The outer side plate of a walking robot's left shank carries the ankle's gear, motor and belt. Datum: knee axis on the plate's inner face; x rearward, y up.

- Gear at (0, -230): ring 90 across with a 64 bore, twelve M3 on 84, the first at 3°. Its input shaft runs in a 16 × 5 bearing level with the inner face.
- Motor inside at (-16.5, -141): pilot 15, four M3 on 22, shaft 6.
- Pulleys outside, from 9 mm off the inner face. Two idlers on M4 studs near (3.5, -176) and (-26.5, -180) need 10 mm of travel.
- Top cross plate at y = -64: M4 at x = -48, -24, -2; 4 mm dowels standing out 5 at x = 11 and -39.
- Front and rear cross plates: M3 at (-55, -74), (-55, -108), (15, -85), (15, -108).
- The thigh's outer plate turns in the same plane; its end has a radius of 56 about the knee axis.
- A cable loop passes out and back through grommets in a 9 mm hole at (-39, -84) and a 7 mm hole at (0, -86).
- Peak torque: 60 N m at the ankle; 110 N m from the knee, shared with the opposite plate.
- One a year, indoors.

Bearing seat, gear spigot and dowel holes must agree in position, so I mill them in one plate of 6061, 8 mm thick, and anodise it. The spigot stands 1.5 mm into the gear's bore, so the blank must be over 9.5 mm thick. The bearing slides in from that side against a 1 mm lip.

The outer face is sunk 2 mm inside a rim. That takes off weight, leaves the pulleys 3 mm of air, and puts the motor's screw heads level with the floor.

The knee's moment arrives at the top. Half of 110 N m over dowels 50 mm apart is 1.1 kN each, or 55 MPa on 5 mm of a 4 mm dowel. One dowel has a round hole. The other has a slot along their line, so spacing errors don't jam the joint.

The idlers slide in slots with 14 and 10 mm of travel, each with a wider channel behind that keeps its nut from turning. Between the loaded places the plate is drilled out.

The model, in FreeCAD:

```python
"""Left shank drive plate."""

import FreeCAD as App
import Part
from FreeCAD import Vector
from math import acos, atan2, cos, dist, radians, sin, tau

SHANK = 230
PLATE = 8
RECESS = 2
CLEAR = {3: 3.4, 4: 4.5}
COUNTERBORE = {3: 6, 4: 7.5}
FIT = 0.03
LEAD_IN = 0.4
SLIP = 0.01
PIN = 4
PIN_OUT = 5
PIN_FREE = PIN + 2 * SLIP
PIN_SLOT = 1                                # of two dowels the first lies in a hole, the second in a slot that leaves it so much each way along their line
INPUT_BEARING = (8, 16, 5, 10.6)            # 688-2RS: bore, outside, width, over the inner ring
GEAR_AT = (0, -SHANK)
GEAR_CLOCK = 3
GEAR_CIRCLE = 84
GEAR_BOLTS = 12
GEAR_SCREW = 3
GEAR_SPIGOT = 64
SPIGOT_H = 1.5
MOTOR_AT = (-16.5, -141)
MOTOR_PILOT = 15
MOTOR_CIRCLE = 22
SHAFT_D = 6
IDLERS = [(3.5, -176, 15, 5, 9), (-26.5, -180, 15, 5, 5)]      # x, y, angle, back, ahead: its slot runs at angle, from back to ahead of it
SHANK_OUTLINE = [(-57, -61, 2), (-39, -180, 20), (0, -SHANK, 47), (37, -188.5, -8), (-1, -144, 30), (39, -112, -20), (13, -65, 6)]
SHANK_FIELD = [(-44, -76, 6), (-39, -179, 11), (0, -SHANK, 36), (37, -190, -18), (-1, -144, 20), (39, -112, -30), (3, -76, 6)]
SHANK_HOLES = {9: [(-39, -84), (-20, -92), (-39, -99), (-20, -107), (-39, -114)], 8: [(-39, -160)],
               7: [(-20, -77), (0, -86), (0, -101), (0, -116), (-39, -130), (-39, -145)]}
SHANK_SLOT = ((9, -142), (9, -158), 7)
VENT_D = 5.5
ANKLE_VENTS = (78, 258)
SHANK_TOP_SCREWS = [(-48, -64), (-24, -64), (-2, -64)]
SHANK_TOP_DOWELS = [(11, -64), (-39, -64)]
SHANK_RIM_SCREWS = [(-55, -74), (-55, -108), (15, -85), (15, -108)]


def circle(d, count, start=0, at=(0, 0)):
    """Places on a bolt circle."""
    return [(at[0] + d / 2 * cos(a), at[1] + d / 2 * sin(a)) for a in (radians(start + 360 * k / count) for k in range(count))]


def tangents(circles):
    """For each circle of a counter-clockwise loop, the outward normals at which the loop meets and leaves it."""
    ways = [atan2(b[1] - a[1], b[0] - a[0]) - acos((a[2] - b[2]) / dist(a[:2], b[:2])) for a, b in zip(circles, circles[1:] + circles[:1])]
    return [(ways[k - 1], ways[k - 1] + ((ways[k] - ways[k - 1]) % tau if c[2] > 0 else -((ways[k - 1] - ways[k]) % tau))) for k, c in enumerate(circles)]


def outline(circles):
    """A face bounded by arcs of the circles and the tangents between them."""
    def on(c, angle):
        return Vector(c[0] + c[2] * cos(angle), c[1] + c[2] * sin(angle), 0)
    edges = []
    for c, following, (meets, leaves) in zip(circles, circles[1:] + circles[:1], tangents(circles)):
        edges.append(Part.Arc(on(c, meets), on(c, (meets + leaves) / 2), on(c, leaves)).toShape())
        edges.append(Part.LineSegment(on(c, leaves), on(following, leaves)).toShape())
    return Part.Face(Part.Wire(edges))


def slot(a, b, width):
    return outline([(*a, width / 2), (*b, width / 2)])


def prism(face, z0, z1):
    return face.translated(Vector(0, 0, z0)).extrude(Vector(0, 0, z1 - z0))


def rounds(spots, d, z0, z1):
    return [Part.makeCylinder(d / 2, abs(z1 - z0), Vector(x, y, min(z0, z1))) for x, y in spots]


def cone(at, d0, z0, d1, z1):
    return Part.makeCone(d0 / 2, d1 / 2, z1 - z0, Vector(at[0], at[1], z0))


def seat(at, d, mouth, floor):
    """A bore with a lead-in."""
    return rounds([at], d, mouth, floor) + [cone(at, d + 2 * LEAD_IN, mouth, d, mouth + LEAD_IN)]


def spigot(at, d, foot, tip):
    """A pilot for a bore of d, with a lead-in."""
    edge = tip + LEAD_IN
    return rounds([at], d - FIT, foot, edge) + [cone(at, d - FIT - 2 * LEAD_IN, tip, d - FIT, edge)]


def reamed(spots, d, mouth, depth, past=1):
    """A blind hole for a dowel, drilled deeper than it is reamed."""
    return rounds(spots, d, mouth, mouth + depth) + rounds(spots, round(d) - 0.2, mouth, mouth + depth + past)


def dowel_slot(pair, z0, z1):
    """For the second of two dowels: it holds across their line, and is free along it."""
    (x0, y0), (x1, y1) = pair
    along = Vector(x1 - x0, y1 - y0, 0).normalize() * PIN_SLOT
    return prism(slot((x1 - along.x, y1 - along.y), (x1 + along.x, y1 + along.y), PIN_FREE), z0, z1)


def dowel_seats(pair):
    """A hole and a slot in a side plate's inner face."""
    return reamed(pair[:1], PIN_FREE, 0, PIN_OUT + 0.3) + [dowel_slot(pair, 0, PIN_OUT + 0.3)]


def counterbored(spots, m, depth):
    return rounds(spots, CLEAR[m], 0, PLATE) + rounds(spots, COUNTERBORE[m], PLATE - depth, PLATE)


def gear_seat():
    """On a drive plate, whose inner face is z = 0: threads for the gear's outer ring, seat of the input bearing."""
    return (rounds(circle(GEAR_CIRCLE, GEAR_BOLTS, GEAR_CLOCK, GEAR_AT), GEAR_SCREW, 0, PLATE)
            + seat(GEAR_AT, INPUT_BEARING[1] + SLIP, -SPIGOT_H, INPUT_BEARING[2])
            + rounds([GEAR_AT], INPUT_BEARING[1] - 3, 0, PLATE))


def motor_seat(at):
    return (seat(at, MOTOR_PILOT, 0, 2.2)
            + rounds([at], SHAFT_D + 4, 0, PLATE)
            + counterbored(circle(MOTOR_CIRCLE, 4, 45, at), 3, PLATE - 3))


def idler_slot(x, y, angle, back, ahead):
    """A slot for the stud, and a wider one behind it in which the nut can't turn."""
    def ends(more):
        return [(x + s * cos(radians(angle)), y + s * sin(radians(angle))) for s in (-back - more, ahead + more)]
    return [prism(slot(*ends(0), CLEAR[4]), 0, PLATE), prism(slot(*ends(0.6), 7.2), 0, 3.4)]


plate = prism(outline(SHANK_OUTLINE), 0, PLATE)
plate = plate.fuse(spigot(GEAR_AT, GEAR_SPIGOT, 0, -SPIGOT_H)).removeSplitter()

cuts = []
for d, spots in SHANK_HOLES.items():
    cuts += rounds(spots, d, 0, PLATE)
cuts.append(prism(slot(*SHANK_SLOT), 0, PLATE))
cuts += counterbored(SHANK_RIM_SCREWS, 3, 3.2)
cuts += counterbored(SHANK_TOP_SCREWS, 4, 4)
cuts += dowel_seats(SHANK_TOP_DOWELS)       # these carry the knee's moment
cuts.append(prism(outline(SHANK_FIELD), PLATE - RECESS, PLATE))
cuts += gear_seat()
cuts += motor_seat(MOTOR_AT)
for idler in IDLERS:
    cuts += idler_slot(*idler)
cuts += rounds([circle(GEAR_CIRCLE, 1, a, GEAR_AT)[0] for a in ANKLE_VENTS], VENT_D, 0, PLATE)

for tool in cuts:
    plate = plate.cut(tool)

result = plate.removeSplitter()
Part.show(result)
```
